This part holds and shields the camera at a quadcopter's nose. Datum: the middle of the camera's tilt axis; x right, y forward, z up.

The camera is 20 mm wide and 19.5 mm high, weighs 8.3 g, and has an M2 thread in each side on the axis. Its 14 mm lens ends 14.5 mm ahead of the axis. The owner sets the tilt between level and 35° up with a key from the side, and it must stay put. The cable leaves at the back.

Four soft silicone mounts stand on the deck at x = ±14.7, y = ±8. Each offers a shoulder at z = -0.5, and above it a 3.2 mm neck with a lip that holds down a 1.2 mm thick flange. An M1.6 screw with a 4 mm collar goes down through each.

Rotors shake the deck at 370 to 750 Hz. Expect crashes nose first. We build 10,000 a year.

The hood has to be light, tough and slightly springy. I mould it in PC as one shell with 1.2 mm walls, arched over the camera.

Inside, two cheeks 5 mm wide and 1.6 mm thick stand 20 mm apart. The skin is open beside them, so the side screws can draw them against the camera, and friction holds the tilt. The front rim is cut back to let the lens rise to 40°.

Four flat ears, 2.3 mm thick, reach out to the mounts. Each has a 3.2 mm hole and a recess 4.8 mm wide and 1.1 mm deep, which leaves the 1.2 mm flange that the mount's lip grips and sinks the lip. The ears blend into the shell with a hollow curve.

The shell pulls upward out of the mould; only the seats of the tilt screws need a slide on each side. Between the ears an arch gives the key its way in. A shallow panel line and a 6 mm rear notch finish the top.

CAD program (build123d, mm):

```python
"""Camera hood. The middle of the camera's tilt axis lies at (0, 64.4, 38.5) here, not at the origin."""

import math
from functools import cache
from build123d import *

PIVOT_Y = 64.4
PIVOT_Z = 38.5
DAMPER_X, DAMPER_PITCH = 14.7, 16
M2_CLEAR = 2.2
CAMERA_W = 20
HOOD_Z, HOOD_WALL, HOOD_FULL, EAR_T = 38, 1.2, 3.15, 2.3
HOOD = [(45.5, 8.4, 43.3), (50, 10.1, 47.7), (55, 11.4, 50), (60, 12, 51.3), (66, 12.3, 52.5), (72, 12.3, 53.2), (78, 12.1, 53.4)]  # y, half width, top
HOOD_BACK = [(50.4, HOOD_Z), (45.9, 47)]  # y, z of the rear rim
HOOD_FRONT = [(76.6, HOOD_Z), (76.4, 41), (72.8, 46.5), (70, 51.5), (68.7, 52.1), (68.7, 56)]  # y, z of the front rim
REAR_EAR = [(9, 50.5), (9.8, 50.5), (17.9, 54.6), (17.9, 59.3), (15.8, 61.3), (11.4, 61.3), (10.6, 55)]
FRONT_EAR = [(11.6, 67.5), (15.8, 67.5), (17.9, 69.5), (17.9, 74.4), (14.8, 76.3), (11.6, 76.3)]
PANEL, PANEL_R, GROOVE_W, GROOVE_H = [(4.6, 44), (5.6, 64.2)], 2.5, 0.5, 0.3  # half width and y, behind and in front
EAR_EDGE, EAR_BLEND, BLEND_Y = 0.45, 1, [(52, 60.8), (68, 75)]
HOOD_NOTCH = (6, 50.3)  # width, front end
LUG_W, LUG_X, ARCH_W, ARCH_TOP = 5, 11.6, 6.1, 42.2
NECK_D = 3.2
RECESS_D = 5
RECESS_H = 1.1
BASE = (Align.CENTER, Align.CENTER, Align.MIN)
HUNG = (Align.CENTER, Align.CENTER, Align.MAX)


def polar(r, angle):
    return Vector(r * math.cos(math.radians(angle)), r * math.sin(math.radians(angle)))


def both(point):
    """A place on the right and its twin on the left."""
    return [(point[0], *point[1:]), (-point[0], *point[1:])]


def whole(half):
    """A symmetric outline from the corners of its right half."""
    return [*half, *[(-x, y) for x, y in reversed(half) if x]]


DAMPER_AT = [p for s in (-1, 1) for p in both((DAMPER_X, PIVOT_Y + s * DAMPER_PITCH / 2))]


def hood_body(inset=0):
    """The hood's rounded body, or what lies a given depth under its skin."""
    wires = []
    for k, (y, half, top) in enumerate(HOOD):
        a, b = HOOD[max(k - 1, 0)], HOOD[min(k + 1, len(HOOD) - 1)]
        half, top = [v - inset * math.hypot(1, (b[i] - a[i]) / (b[0] - a[0])) for i, v in ((1, half), (2, top))]
        rays = [polar(1, 15 * n) for n in range(13)]
        rays = [v / (abs(v.X) ** HOOD_FULL + abs(v.Y) ** HOOD_FULL) ** (1 / HOOD_FULL) for v in rays]
        points = [Vector(v.X * half * (1 - 0.04 * v.Y), y, HOOD_Z - 1 + v.Y * (top - HOOD_Z + 1)) for v in rays]
        wires.append(Wire([Edge.make_spline(points, parameters=list(range(13))), Edge.make_line(points[-1], points[0])]))
    return Solid.make_loft(wires)


def hood_outline():
    """The hood from the side, between its two rims."""
    with BuildPart() as side:
        with BuildSketch(Plane.YZ):
            Polygon(*HOOD_FRONT, (HOOD_BACK[1][0], HOOD_FRONT[-1][1]), *HOOD_BACK[::-1], align=None)
        extrude(amount=30, both=True)
    return side.part


def pivot_seat(length):
    """The arch between the right ears, and the hole of the tilt screw in it."""
    with BuildPart() as seat:
        with BuildSketch(Plane((LUG_X, PIVOT_Y, ARCH_TOP), x_dir=(0, 1, 0), z_dir=(1, 0, 0))):
            RectangleRounded(ARCH_W - 0.2, ARCH_TOP - PIVOT_Z + LUG_W, 2.4, align=(Align.CENTER, Align.MAX))
        extrude(amount=length, taper=-1)
        with BuildSketch(Plane((CAMERA_W / 2, PIVOT_Y, PIVOT_Z), x_dir=(0, 1, 0), z_dir=(1, 0, 0))):
            Circle(M2_CLEAR / 2)
        extrude(amount=LUG_X - CAMERA_W / 2)
    return seat.part


def ear_blend(body, y0, y1):
    """The hollow blend from a right ear's top into the hood's skin."""
    top, wires = HOOD_Z + EAR_T, []
    for y in (y0, (2 * y0 + y1) / 3, (y0 + 2 * y1) / 3, y1):
        foot, head = [body.find_intersection_points(Axis((30, y, z), (-1, 0, 0)))[0][0] for z in (top, top + EAR_BLEND)]
        toe, crown = foot + Vector(EAR_BLEND, 0, -0.03), head - Vector(0.03, 0, 0)
        arc = Edge.make_three_point_arc(toe, foot + ((toe + crown) / 2 - foot) * 0.6, crown)
        wires.append(Wire([arc, *Wire.make_polygon([crown, foot - Vector(0.5, 0, 0.5), toe], close=False).edges()]))
    return Solid.make_loft(wires)


@cache
def make_camera_hood():
    outside, skin, middle, room = hood_body(), hood_body(GROOVE_H), hood_body(HOOD_WALL / 2), hood_body(HOOD_WALL)
    side, seat, blends = hood_outline(), pivot_seat(2), [ear_blend(outside, *run) for run in BLEND_Y]
    with BuildPart() as groove:  # the panel line
        with BuildSketch(Plane.XY.offset(HOOD_Z + 2)) as panel:
            Polygon(*whole(PANEL), align=None)
            fillet(panel.vertices().group_by(Axis.Y)[-1], PANEL_R)
            offset(amount=-GROOVE_W, mode=Mode.SUBTRACT)
        extrude(amount=20)
        add(skin, mode=Mode.SUBTRACT)
    with BuildPart() as lugs:  # the cheeks that hold the camera
        with BuildSketch(Plane.YZ.offset(CAMERA_W / 2)):
            with Locations((PIVOT_Y, PIVOT_Z + 5)):
                SlotCenterToCenter(10, LUG_W, rotation=90)
        extrude(amount=LUG_X - CAMERA_W / 2)
        mirror(about=Plane.YZ)
        with BuildPart(mode=Mode.INTERSECT):
            add(middle)
            with Locations((0, PIVOT_Y, ARCH_TOP)):
                Box(30, 10, 10, align=HUNG)
    with BuildPart() as ears:
        for corners in (REAR_EAR, FRONT_EAR):
            with BuildSketch(Plane.XY.offset(HOOD_Z)) as ear:
                Polygon(*corners, align=None)
                fillet([v for v in ear.vertices() if v.X > DAMPER_X], 1.5)
        extrude(amount=EAR_T)
        fillet(ears.edges().group_by(Axis.Z)[-1], EAR_EDGE)
        add(blends)
        mirror(about=Plane.YZ)
    with BuildPart() as hood:
        add(outside)
        add(side, mode=Mode.INTERSECT)
        add(ears.part)
        add(room, mode=Mode.SUBTRACT)
        add(groove.part, mode=Mode.SUBTRACT)
        with Locations((0, PIVOT_Y, ARCH_TOP - 2.6)):  # the skin is open beside the cheeks
            Box(30, ARCH_W - 0.4, 5, align=HUNG, mode=Mode.SUBTRACT)
        add(lugs.part)
        with BuildSketch(Plane.XY.offset(HOOD_Z)):
            with Locations((0, HOOD_NOTCH[1] - 5)):
                RectangleRounded(HOOD_NOTCH[0], 10, 0.8)
        extrude(amount=20, mode=Mode.SUBTRACT)
        add([seat, seat.mirror(Plane.YZ)], mode=Mode.SUBTRACT)
        with Locations(*[(*p, HOOD_Z + EAR_T - RECESS_H) for p in DAMPER_AT]):
            Cylinder(NECK_D / 2, 2 * EAR_T, mode=Mode.SUBTRACT)
            Cone(RECESS_D / 2 - 0.1, RECESS_D / 2 + 0.1, 10, align=BASE, mode=Mode.SUBTRACT)
    return hood.part


result = make_camera_hood()
```
